A fan box has a roof and two long walls in one piece, open at both ends. We need the wall that closes an end; 3,000 a year.

Datum: middle of the new wall's outer face, at the box's underside; y across, z up. The long walls' inner faces are at y = ±286.5 and the roof's underside is at z = 209. Both have 3.3 mm holes 9 mm in from the datum face: in the roof at y = 0, ±120 and ±240, in the long walls at z = 102.5 and 192.5. At the underside the long walls have 1 mm ledges, at z = 0 to 1, that reach in to y = ±266.5. Their ends are cut at 45°, from y = ±285.5 at 1 mm in from the datum face to y = ±266.5 at 20 mm in.

Inside, an air baffle lies against the wall and is fixed at (0, 59.5); two deck beams are fixed through it at (±240, 59.5). Outside, corner brackets are fixed at y = ±265.5, z = 7.5 and 27.5. The underside continues the box's seat on a soft filter gasket, whose crown runs 5 to 10 mm in from the face. The box holds up to about 200 Pa.

Pressure is no problem: 200 Pa on 0.573 x 0.21 m is only 24 N. The wall's real work is to tie roof, long walls and beams together and to complete the gasket seat. I cut it by laser from 1 mm galvanised steel and fold all four edges inward.

The top and side flanges are 16 mm deep and lie inside the roof and long walls. Holes 9 mm from the face then keep more than 5 mm of metal to the flange's edge. The bottom ledge is 21 mm, wide enough to cover the gasket's crown anywhere in its 5 to 10 mm range, and its ends are mitred at 45° to meet the long walls' ledges on one level.

Flanges stop short of the corners so that the folds don't collide. Sealant closes what remains there. The other seven holes follow the beams, baffle and brackets.

CAD program (OpenSCAD, mm):

```openscad
// End wall. The origin is level with the roof's upper face, 210 above the brief's datum; x points into the box.
// SEAM_Z, END_RIVET_Z and BRACKET_RIVET_Z are heights over a level that lies FOOT (77.5) below the box's underside.

$fn = 96;

SHEET = 1;
BEND_R = 1;
FOLD = SHEET + BEND_R;  // from an outside face to the end of its bend
SETBACK = FOLD + 0.5;  // flanges end this far short of a corner
RIVET_HOLE = 3.3;
FILTER_H = 69;
FOAM = 5;  // free thickness of the filter's gaskets
FOAM_SQUEEZED = 3.5;
LENGTH = 1175;
WIDTH = 575;
HEIGHT = 210;
LEDGE = 21;
END_FLANGE = 16;
FOOT = FOAM + FILTER_H + FOAM_SQUEEZED;
TOP = FOOT + HEIGHT;
SEAM_X = LENGTH / 2 - 9;
SEAM_PITCH = 120;
SEAM_Z = [180, 270];
END_RIVET_Z = 137;
BEAM_Y = 240;
BRACKET_IN = 22;
BRACKET_RIVET_Z = [85, 105];

y = WIDTH / 2 - SHEET;
eps = 0.01;

function bend(r) = [for (i = [0 : 24]) let (a = 180 + i * 90 / 24) [FOLD + r * cos(a), FOLD + r * sin(a)]];

// Section of a sheet bent at the origin, its outside faces on the axes.
module section(along_x, along_y) {
    outside = bend(FOLD);
    inside = bend(BEND_R);
    polygon(concat(
        [[0, along_y]], outside, [[along_x, 0], [along_x, SHEET]],
        [for (i = [len(inside) - 1 : -1 : 0]) inside[i]], [[SHEET, along_y]]
    ));
}

module punch() {
    translate([0, 0, -4]) cylinder(d = RIVET_HOLE, h = 7);
}

// What is cut off the ends of the ledge.
module mitres() {
    end = y - SETBACK;
    for (s = [0, 1])
        mirror([0, s, 0])
            translate([0, 0, -HEIGHT - SHEET])
                linear_extrude(2 * SHEET + eps)
                    polygon([[FOLD - eps, end + eps], [FOLD + LEDGE, end - LEDGE], [FOLD + LEDGE, end + eps]]);
}

module seam_rivets() {
    x = LENGTH / 2 - SEAM_X;
    for (i = [-2 : 2])
        translate([x, i * SEAM_PITCH, 0]) punch();
    for (s = [0, 1], z = SEAM_Z)
        mirror([0, s, 0])
            translate([x, -WIDTH / 2, z - TOP]) rotate([90, 0, 0]) punch();
}

module end_rivets() {
    for (y = [-BEAM_Y, 0, BEAM_Y])
        translate([0, y, END_RIVET_Z - TOP]) rotate([0, -90, 0]) punch();
}

module bracket_rivets() {
    for (s = [-1, 1], z = BRACKET_RIVET_Z)
        translate([-SHEET, s * (WIDTH / 2 - BRACKET_IN), z - TOP]) rotate([0, -90, 0]) punch();
}

difference() {
    union() {
        translate([0, 0, SETBACK - HEIGHT])
            linear_extrude(HEIGHT - SHEET - 2 * SETBACK)
                for (s = [0, 1])
                    mirror([0, s, 0]) translate([0, -y]) section(END_FLANGE, y);
        rotate([90, 0, 0])
            linear_extrude(2 * (y - SETBACK), center = true) {
                // flange under the top
                translate([0, -SHEET]) mirror([0, 1, 0]) section(END_FLANGE, HEIGHT / 2 - SHEET);
                // ledge on the gasket, level with the casing's
                translate([0, -HEIGHT]) section(LEDGE, HEIGHT / 2);
            }
    }
    mitres();
    seam_rivets();
    end_rivets();
    bracket_rivets();
}
```
